When a chamber of a steering ram runs short of oil, a valve under the pump lets some in from the reservoir, and this piece is that valve's seat as well as the closure of its hole. Measured inward from a 16.5 mm wide spot face with an O-ring recess 13 mm across, the hole has an M10x1 thread drilled to 10.5 mm and then an 8 mm reamed bore to 17.5 mm; reservoir oil enters through its wall at 7.5 mm, and a 6 mm ball must rest at 16.5 mm under a 0.1 N spring and lift at about 0.1 bar. Up to 62 bar stands behind the ball, bilge water wets the outside, the piece must unscrew from below, and 2,000 are needed a year.

A spring of 0.1 N and an opening pressure of 0.1 bar ask for about 10 mm² of seat. A 3.5 mm hole has 9.6 mm², and its edge at the tip carries the ball.

Seat and plug are one turned piece of stainless 316, because its head faces the bilge. The head is 15.5 mm wide and 2.5 mm thick, with a broached 5 mm hexagon, and clamps an O-ring in the recess.

Behind the thread, the nose narrows to 6.5 mm between 6 and 11.5 mm from the head. Reservoir oil enters this waist, passes a 3 mm cross-hole at 9 mm and rises to the ball. The end of the nose is 7.96 mm and carries an O-ring, which keeps chamber pressure out of the feed. Its groove leaves 1.1 mm of wall round the hole.

Pressure on the 8 mm bore pushes with 50 × 6.2 = 310 N, which the 4.5 mm of thread carries easily.

The model, in CadQuery:

```python
"""Suction seat."""

from math import cos, radians, tan
import cadquery as cq

PLAY = 0.04
M10_FINE = (10, 1)
DRILL_POINT = 140
THIN_DEEP = 1.15
THIN_WIDE = 2
SUCTION_HOLE_AT = 9
SUCTION_LAND_AT = 11.5
SUCTION_L = 16.5
SUCTION_D = 8
SUCTION_WAIST_D = 6.5
SUCTION_SEAT_D = 3.5
SUCTION_HOLE_D = 3
HEAD_D, HEAD_H, THREAD_L, KEY, KEY_DEEP = 15.5, 2.5, 6, 5, 3  # sunk in the belly


def point_length(d):
    return d / 2 / tan(radians(DRILL_POINT / 2))


def turn(points):
    """Revolves an outline of (radius, z) points, closed along the z axis."""
    outline = [(0, points[0][1]), *points, (0, points[-1][1])]
    return cq.Workplane("XZ").polyline(outline).close().revolve(360, (0, 0), (0, 1))


def groove_ring(z0, z1, d, to_d):
    return cq.Workplane("XY", origin=(0, 0, z0)).circle(to_d / 2).circle(d / 2).extrude(z1 - z0)


def drill(d, depth):
    """A pointed drill that enters at the origin and goes down."""
    outline = [(0, 0), (d / 2, 0), (d / 2, -depth), (0, -depth - point_length(d))]
    return cq.Workplane("XZ").polyline(outline).close().revolve(360, (0, 0), (0, 1))


def hexagon(af, z, deep):
    return cq.Workplane("XY", origin=(0, 0, z)).polygon(6, af / cos(radians(30))).extrude(-deep)


SUCTION_R = (SUCTION_D - PLAY) / 2
SUCTION_NOSE = [(SUCTION_R - 0.5, -SUCTION_L), (SUCTION_R, 0.5 - SUCTION_L), (SUCTION_R, -THREAD_L), (M10_FINE[0] / 2 - 0.7, -THREAD_L),
                (M10_FINE[0] / 2, 0.7 - THREAD_L)]
SUCTION_GROOVES = [(-SUCTION_LAND_AT - 1.5 - THIN_WIDE, -SUCTION_LAND_AT - 1.5, SUCTION_D - 2 * THIN_DEEP), (-SUCTION_LAND_AT, -THREAD_L, SUCTION_WAIST_D)]

# Head above z = 0, thread below it.
d, pitch = M10_FINE
edge = 0.8
seat = turn([*SUCTION_NOSE, (d / 2, 0), (HEAD_D / 2, 0), (HEAD_D / 2, HEAD_H - edge), (HEAD_D / 2 - edge, HEAD_H)])

# The thread runs out in a neck under the head.
seat = seat.cut(groove_ring(-1.5 * pitch, 0, d - 1.3 * pitch, d + 1))

# key socket and its pilot
seat = seat.cut(drill(KEY + 0.1, KEY_DEEP + 0.7).translate((0, 0, HEAD_H)))
seat = seat.cut(hexagon(KEY, HEAD_H, KEY_DEEP))

for z0, z1, groove_d in SUCTION_GROOVES:
    seat = seat.cut(groove_ring(z0, z1, groove_d, SUCTION_D + 0.5))

seat_bore = (
    drill(SUCTION_SEAT_D, SUCTION_L - SUCTION_HOLE_AT + 2)
    .rotate((0, 0, 0), (1, 0, 0), 180)
    .translate((0, 0, -SUCTION_L))
)
oil_hole = (
    cq.Workplane("XZ", origin=(0, 0, -SUCTION_HOLE_AT))
    .circle(SUCTION_HOLE_D / 2)
    .extrude(SUCTION_D / 2, both=True)
)

result = seat.cut(seat_bore).cut(oil_hole)
```
